- Holds one motor and propeller out from the centre of a four-rotor drone.
- Datum: motor axis; distances run inboard along the arm, in mm.
- Root: clamped between two flat plates 10 apart, which reach out to 117. M3 bolts pass through at 124 and 152.
- Motor: base 25 across, standing on top level with the upper plate's underside; four M3 screws from below on a 19 circle, at 45° to the arm.
- A separate plate, 1.5 thick, lies between the screw heads and the arm, flush with the arm's underside.
- Load: 22 N upward at the motor axis. Motor and propeller weigh 90 g and turn at 119 to 147 Hz in hover.
- Three motor wires lie along the top.
- Outdoor use; 200 needed a year.

Bending stress is low: 22 N x 124 mm at the outer bolt hole, on 12.6 x 10 mm of metal, gives 13 MPa. Vibration decides the section. As a solid bar on a rigid root, the arm rings near 200 Hz, above the hover range, though the plates' give will lower that.

It is therefore milled from 6061-T6 to the full 10 mm, 16 mm wide at the root and 14 mm at the motor, and left solid from the outer bolt to 51 mm from the motor. Only two pockets lighten it, one between the root bolts and one near the tip. They are 10.5 mm wide and 8.5 mm deep, leave a 1.5 mm skin on top, save 11 g and raise the stress to about 15 MPa at most.

The motor pad is a 24 mm disc with a lobe round each screw, blended at 3.5 mm. A 1.5 mm rebate underneath takes the separate plate, and an 8 mm hole lies under the shaft.

CAD program (CadQuery, mm):

```python
"""Arm. The motor's axis is x = 0 and the underside z = 0. ARM_BOLTS and ARM_POCKETS are measured from the drone's centre, which lies ARM_REACH inboard of that axis."""

import math
import cadquery as cq

THIN_T = 1.5
M3_CLEAR = 3.4
ARM_T = 10
ARM_REACH = 200
ARM_BOLTS = (48, 76)
ARM_ROOT_W = 16
ARM_TIP_W = 14
ARM_POCKET = (10.5, 8.5)  # width and depth, from below
ARM_POCKETS = [(62, 18), (165, 32)]  # middle along the arm and length; solid between them, for stiffness
PAD_D = 24
PAD_LOBE_R = 5.5
PAD_BLEND = 3.5
PAD_RELIEF_D = 8
PAD_STEP = 16  # the tip plate's rebate starts this far inside the motor's axis
MOTOR_PCD = 19


def polar(radius, angle):
    return radius * math.cos(math.radians(angle)), radius * math.sin(math.radians(angle))


MOTOR_HOLES = [polar(MOTOR_PCD / 2, 45 + 90 * k) for k in range(4)]


def pad():
    """The motor pad: a disc with a lobe round each screw."""
    lobes = cq.Workplane("XY").pushPoints(MOTOR_HOLES).circle(PAD_LOBE_R).extrude(ARM_T)
    return cq.Workplane("XY").circle(PAD_D / 2).extrude(ARM_T).union(lobes)


def is_valley(edge):
    """The corners where the pad's lobes meet its disc or the arm."""
    c = edge.Center()
    on_lobe = any(abs(math.dist((c.x, c.y), hole) - PAD_LOBE_R) < 0.01 for hole in MOTOR_HOLES)
    on_disc = abs(math.hypot(c.x, c.y) - PAD_D / 2) < 0.01
    return on_lobe and (on_disc or (c.x < -MOTOR_PCD / 2 and abs(c.y) < ARM_ROOT_W / 2))


def arm_blank():
    """The arm before it is cut, about the motor's axis; the root lies toward -x."""
    inner, outer = (radius - ARM_REACH for radius in ARM_BOLTS)
    beam = (
        cq.Workplane("XY")
        .moveTo(inner, ARM_ROOT_W / 2)
        .lineTo(outer, ARM_ROOT_W / 2)
        .lineTo(0, ARM_TIP_W / 2)
        .lineTo(0, -ARM_TIP_W / 2)
        .lineTo(outer, -ARM_ROOT_W / 2)
        .lineTo(inner, -ARM_ROOT_W / 2)
        .threePointArc((inner - ARM_ROOT_W / 2, 0), (inner, ARM_ROOT_W / 2))
        .close()
        .extrude(ARM_T)
    )
    return pad().union(beam).edges("|Z").filter(is_valley).fillet(PAD_BLEND)


width, depth = ARM_POCKET
arm = arm_blank()
for radius, length in ARM_POCKETS:
    arm = arm.cut(cq.Workplane("XY").center(radius - ARM_REACH, 0).slot2D(length, width).extrude(depth))
arm = arm.cut(cq.Workplane("XY").box(2 * PAD_STEP, 2 * PAD_STEP, THIN_T, centered=(True, True, False)))  # rebate for the tip plate
arm = (
    arm.faces(">Z")
    .workplane(origin=(0, 0, 0))
    .pushPoints(MOTOR_HOLES + [(radius - ARM_REACH, 0) for radius in ARM_BOLTS])
    .hole(M3_CLEAR)
    .pushPoints([(0, 0)])
    .hole(PAD_RELIEF_D)  # clears the motor's shaft
)

result = arm
```
